- Seals the joint between a heated tank's flat steel rim and the cabinet it rests on, so that half a litre spilled over the top cannot reach the electronics.
- Datum: cabinet centre, on its top face.
- That face is 340 × 430 mm outside with 20 mm corner radii, and 305.6 × 395.6 mm inside. It has a seam 1.2 mm in from the outer edge, welded only in stitches, which can leak.
- The rim above covers the whole face and overhangs it by 5 mm.
- Twelve M4 studs pass through, each with a spacer washer 11 mm in diameter and 1.6 mm thick. They are at x ±161 with y 0 and ±150, and at y ±206 with x 0 and ±140.
- The washers set the gap and carry the tank and any lean on it.
- Water or mild alkaline cleaner, up to 80 °C; squeezed for years.
- 300 a year.

The washers fix a gap of 1.6 mm, so the free choice is what fills it. I use closed-cell silicone sponge: it stands 80 °C, does not soak up water, and yields enough to follow a welded rim that is not quite flat.

The sheet is 2.4 mm thick and is squeezed by 0.8 mm, or 33%. A 2 mm sheet would have only 0.4 mm to take up unevenness. The ring has about 23,800 mm² of sponge. At an assumed 75 kPa that is 23,800 × 0.075/12 = 150 N a stud, light work for M4.

The band is 17.2 mm wide and runs right to the cabinet's outer edge, so it covers the leaky seam. It is die cut in one piece, without corner joints.

Twelve 11 mm holes fit round the washers and keep sponge from under them. The webs beside the holes are 2.7 mm inside and 3.5 mm outside, wide enough for a steel-rule die.

The part in build123d (millimetres):

```python
"""Rim gasket."""

from build123d import *

WIDTH = 340
DEPTH = 430
CORNER = 20
SKIN = 1.2
GASKET_T = 2.4
SPACER_D = 11
DECK_W = 16
GASKET = WIDTH, DEPTH, CORNER, DECK_W + SKIN  # it covers the deck's seam
RIM_STUDS = [(x, y) for x in (-161, 161) for y in (-150, 0, 150)] + [(x, y) for x in (-140, 0, 140) for y in (-206, 206)]


def holes(places, d):
    with Locations(*places):
        Circle(d / 2, mode=Mode.SUBTRACT)


def band(w, l, r, wide):
    """A rounded rectangular ring, by its outside."""
    RectangleRounded(w, l, r)
    RectangleRounded(w - 2 * wide, l - 2 * wide, r - wide, mode=Mode.SUBTRACT)


outline = GASKET
t = GASKET_T
hole = SPACER_D

with BuildPart() as ring:
    with BuildSketch():
        band(*outline)
        holes(RIM_STUDS, hole)
    extrude(amount=t)

result = ring.part
```
